An optical read head must face a moving scale at a gap of 2.2 mm, held to about 0.15 mm with no adjustment. Datum: the middle of the 70 mm long motor body, z = 0 at its underside, x to the right. The bracket stands on two spacers, each 4.5 mm wide, with side faces at x = 9.5, y = ±32.75. Each has an M2.5 thread at z = 10.3; at z = 14.9 the front one has a 2 mm dowel hole and the rear one a slot, both 1.7 mm deep. On top of the spacers, from z = 17.8 to 20.6, lies a steel yoke with its edge flush with their side faces. The head's board, 29 × 13.5 × 1 mm, is centred on y = -8, z = 24 with its back at x = 18. Its M2 screws lie 11.75 mm each side, 4.4 below and 5.5 above centre. Two 1.98 mm pegs, 14 mm apart and 4.7 above centre, reach 1.6 mm past it. Leads leave its back. A cable shelf outside needs M2.5 threads at y = ±28.4, z = 20.3 and 27.3. The slide sweeps out to x = 20.5, up to z = 16.6; below z = 13.3 its outer end, from x = 17.4, can pass 0.7 mm beyond the spacers' inner faces. Quantity: 300 a year.

Flat seats set the read gap: the feet on the spacers and the board on the wall. The feet reach up to z = 20.2, past the yoke's edge, so their seating faces are cut back by 0.3 mm from z = 17.5 upward. If they touched the yoke, one that stands 0.1 mm proud would tip the bracket and open the gap at z = 25 by 0.17 mm, more than the 0.15 mm allowed. To line the head up with the scale, its pegs enter reamed holes in the bracket itself, and a dowel in each foot enters the spacers. Feet, wall and threads are one piece of milled 6061, with the dowel holes finished in a jig.

The wall is 3 mm thick. Peg holes 1.8 mm deep have flat bottoms and still leave 0.7 mm behind them.

Its lower edge is at z = 17.1, 0.5 mm above the slide. The feet are cut away beyond x = 15.3 up to z = 15.6, so the slide's outer end can pass below the bridges that join feet and wall.

A window 19 mm long behind the board lets its parts and leads through. The upper corners slope off at both ends.

The part in FreeCAD (millimetres):

```python
"""Side bracket."""

import math
import FreeCAD as App
import Part
from FreeCAD import Vector

CLEAR = {2: 2.4, 2.5: 2.9, 3: 3.4}  # ISO 273 medium
DOWEL_D, DOWEL_L = 2, 5  # ISO 2338
DOWEL_PRESS, DOWEL_SLIP = 1.98, 2.02  # reamed
REAM_RUN_OUT = 0.5
LEAD_IN = 0.2  # chamfer at the mouth of a dowel hole
BODY_W, BODY_L = 19, 70
YOKE_T = 2.8
GAP = 15
MID_Y = BODY_L / 2
MID_Z = YOKE_T + GAP / 2
SPACER_T = 4.5
END_Y = (BODY_L - SPACER_T) / 2  # from the body's middle to a spacer's screws
FOOT_X = 15.3
FOOT_Z = 7.2
YOKE_RELIEF = 0.3  # between the feet and the yoke's edge, and as far below the yoke
BRIDGE_Z, BRIDGE_TOP = 15.6, 20.2
WALL_X, WALL_T, WALL_Z, WALL_TOP = 18, 3, 17.1, 31.2
WALL_OUT = WALL_X + WALL_T
SLOPE_L, SLOPE_H = 8, 4
READER_Y = -8  # middle of the encoder board and of the window behind it
WINDOW_L, WINDOW_TOP, WINDOW_R = 19, 27, 2
FOOT_R = 0.6  # small, so that the slide clears it at the very ends of its travel
FOOT_DOWEL_UP, FOOT_DOWEL_OUT = 4.6, 1.5  # above the foot screw, and proud of the foot
BOARD_Z = 24
BOARD_HOLES_L = 23.5
BOARD_HOLE_LOW = -4.4
BOARD_HOLE_HIGH = 5.5
PEG_PITCH = 14
PEG_UP = 4.7
PEG_SOCKET_DEEP = 1.8
SHELF_SCREW_Y = 28.4
SHELF_SCREWS_Z = (20.3, 27.3)
SIDES = (-1, 1)
BOARD_HOLES = [(s * BOARD_HOLES_L / 2, h) for h in (BOARD_HOLE_LOW, BOARD_HOLE_HIGH) for s in SIDES]
PEGS = [(s * PEG_PITCH / 2, PEG_UP) for s in SIDES]
FOOT_DOWELS = [(s * END_Y, MID_Z + FOOT_DOWEL_UP) for s in SIDES]
SHELF_SCREWS = [(s * SHELF_SCREW_Y, z) for s in SIDES for z in SHELF_SCREWS_Z]
FOOT_DOWEL_IN = DOWEL_L - FOOT_DOWEL_OUT
X_AXIS = Vector(1, 0, 0)


def blind_hole(d, depth, drill, drill_deep):
    """A tapped or reamed hole below z = 0, with the rest of its drilled hole and the drill's point."""
    point = drill / 2 / math.tan(math.radians(59))
    hole = Part.makeCylinder(d / 2, depth, Vector(0, 0, -depth))
    drilled = Part.makeCylinder(drill / 2, drill_deep - depth, Vector(0, 0, -drill_deep))
    tip = Part.makeCone(0, drill / 2, point, Vector(0, 0, -drill_deep - point))
    return hole.multiFuse([drilled, tip])


def dowel_hole(d, reach):
    return blind_hole(d, reach, DOWEL_D - 0.2, reach + REAM_RUN_OUT)


def socket_hole(d, depth):
    """A reamed hole below z = 0 with a lead-in; its drill is flat, to spare the wall behind it."""
    pilot, bottom = (DOWEL_D - 0.2) / 2, -depth - REAM_RUN_OUT
    hole = Part.makeCylinder(d / 2, depth - LEAD_IN, Vector(0, 0, -depth))
    drilled = Part.makeCylinder(pilot, REAM_RUN_OUT, Vector(0, 0, bottom))
    mouth = Part.makeCone(d / 2, d / 2 + LEAD_IN, LEAD_IN, Vector(0, 0, -LEAD_IN))
    return hole.multiFuse([drilled, mouth])


def rounded_wall(corners):
    """The wall through corners (y, z) or (y, z, radius)."""
    points = [Vector(WALL_X, c[0], c[1]) for c in corners]
    wall = Part.Face(Part.makePolygon(points + points[:1])).extrude(Vector(WALL_T, 0, 0))
    for corner in corners:
        if len(corner) > 2:
            middle = Vector(WALL_X + WALL_T / 2, corner[0], corner[1])
            edges = [e for e in wall.Edges if e.CenterOfMass.distanceToPoint(middle) < 1e-4]
            wall = wall.makeFillet(corner[2], edges)
    return wall


def facing_x(hole, x, y, z):
    """The hole with its mouth at (x, y, z), running along +x."""
    place = App.Placement(Vector(x, y, z), App.Rotation(Vector(0, 1, 0), -90))
    return hole.transformed(place.toMatrix())


BRACKET_OUTLINE = [(-MID_Y, FOOT_Z), (SPACER_T - MID_Y, FOOT_Z), (SPACER_T - MID_Y, WALL_Z, FOOT_R),
                   (READER_Y - WINDOW_L / 2, WALL_Z), (READER_Y - WINDOW_L / 2, WINDOW_TOP, WINDOW_R), (READER_Y + WINDOW_L / 2, WINDOW_TOP, WINDOW_R), (READER_Y + WINDOW_L / 2, WALL_Z),
                   (MID_Y - SPACER_T, WALL_Z, FOOT_R), (MID_Y - SPACER_T, FOOT_Z), (MID_Y, FOOT_Z),
                   (MID_Y, WALL_TOP - SLOPE_H), (MID_Y - SLOPE_L, WALL_TOP), (SLOPE_L - MID_Y, WALL_TOP), (-MID_Y, WALL_TOP - SLOPE_H)]

bracket = rounded_wall(BRACKET_OUTLINE)
feet = [Part.makeBox(WALL_X - BODY_W / 2, SPACER_T, BRIDGE_TOP - FOOT_Z, Vector(BODY_W / 2, s * END_Y - SPACER_T / 2, FOOT_Z))
        for s in SIDES]  # a foot on each spacer, and its bridge to the wall
bracket = bracket.multiFuse(feet).removeSplitter()
bracket = bracket.cut(Part.makeBox(WALL_OUT - FOOT_X, BODY_L, BRIDGE_Z - FOOT_Z, Vector(FOOT_X, -MID_Y, FOOT_Z)))
# the feet seat on the spacers alone
bracket = bracket.cut(Part.makeBox(YOKE_RELIEF, BODY_L, BRIDGE_TOP - FOOT_Z, Vector(BODY_W / 2, -MID_Y, YOKE_T + GAP - YOKE_RELIEF)))

holes = [Part.makeCylinder(CLEAR[2.5] / 2, FOOT_X - BODY_W / 2, Vector(BODY_W / 2, s * END_Y, MID_Z), X_AXIS) for s in SIDES]
holes += [Part.makeCylinder(2.5 / 2, WALL_T, Vector(WALL_X, y, z), X_AXIS) for y, z in SHELF_SCREWS]  # M2.5
holes += [Part.makeCylinder(2 / 2, WALL_T, Vector(WALL_X, READER_Y + along, BOARD_Z + up), X_AXIS) for along, up in BOARD_HOLES]  # M2
holes += [facing_x(dowel_hole(DOWEL_PRESS, FOOT_DOWEL_IN), BODY_W / 2, y, z) for y, z in FOOT_DOWELS]
holes += [facing_x(socket_hole(DOWEL_SLIP, PEG_SOCKET_DEEP), WALL_X, READER_Y + along, BOARD_Z + up) for along, up in PEGS]
for hole in holes:
    bracket = bracket.cut(hole)

result = bracket.removeSplitter()
Part.show(result)
```
